- What it does: a pair of these stands on the brush deck of a floor scrubber and ties it to two parallel lifting links.
- Datum: the deck's pad face for height; the machine's centre plane for sideways; the pins' vertical plane for fore and aft.
- Deck: two M5 threads for each post, 22 mm from the centre plane, 10 mm ahead of and behind the pins.
- Links: 8 mm pins run across at 83 and 127 mm height. The links pass outside the posts; their bush flanges start 40.7 mm from the centre plane. The bushes turn on the pins.
- Worst load: the machine drives its brushes against a step. Each post then takes 146 N fore and aft, 25 mm below the pad face.
- Splashed with water and detergent.
- 4,000 a year.

One flat foot and one upright wall make a bent angle. I cut it from 3 mm S235 and zinc it, since it stands in the splash.

The links occupy the outside, so the foot turns inward. The wall's outer face is at 40 mm, 0.7 mm from the bush flanges.

The wall lies fore and aft, in the plane of the push, and is 36 mm wide. The push acts 108 mm below the lower pin, so the upper pin holds 146 × 108 / 44 = 358 N. At the lower pin's hole that gives 358 × 44 = 15.8 N m on 640 mm³, or 25 MPa. The thickness has ample margin.

The pin holes are 8.3 mm. The links carry the bushes, so these holes needn't be bearing fits, and the 0.3 mm lets a pin pass through both posts by hand.

The part in CadQuery (millimetres):

```python
"""Deck post. Heights here count from the floor; the deck's pad face, the brief's datum, is at 53."""

import cadquery as cq

CLEAR = {3: 3.4, 4: 4.5, 5: 5.5, 6: 6.6, 8: 9, 10: 11}  # clearance holes
LINK_Z = (136, 180)
LINK_T = 3
POST_HALF, DECK_POST_Z, DECK_POST_WIDTH, DECK_POST_SCREWS = 40, 53, 36, (44, 20)
PIN_HOLE = 8.3
SIDES = (-1, 1)


def bend_radius(t):
    return t if t < 3 else 1.25 * t


def make_deck_post():
    half, top = DECK_POST_WIDTH / 2, LINK_Z[1] + 11
    inner_x, inner_z = POST_HALF - LINK_T, DECK_POST_Z + LINK_T
    r = bend_radius(LINK_T)
    screw_x, screw_y = DECK_POST_SCREWS[0] / 2, DECK_POST_SCREWS[1] / 2

    post = (
        cq.Workplane("XZ")
        .polyline([
            (12, DECK_POST_Z),
            (POST_HALF, DECK_POST_Z),
            (POST_HALF, top),
            (inner_x, top),
            (inner_x, inner_z),
            (12, inner_z),
        ])
        .close()
        .extrude(half, both=True)
    )
    post = post.edges(cq.selectors.NearestToPointSelector((POST_HALF, 0, DECK_POST_Z))).fillet(r + LINK_T)
    post = post.edges(cq.selectors.NearestToPointSelector((inner_x, 0, inner_z))).fillet(r)
    post = post.edges("|X").edges(">Z").fillet(12)

    pins = cq.Workplane("YZ").pushPoints([(0, z) for z in LINK_Z]).circle(PIN_HOLE / 2).extrude(60)
    screws = (
        cq.Workplane("XY", origin=(0, 0, DECK_POST_Z))
        .pushPoints([(screw_x, j * screw_y) for j in SIDES])
        .circle(CLEAR[5] / 2)
        .extrude(LINK_T)
    )
    return post.cut(pins).cut(screws)


result = make_deck_post()
```
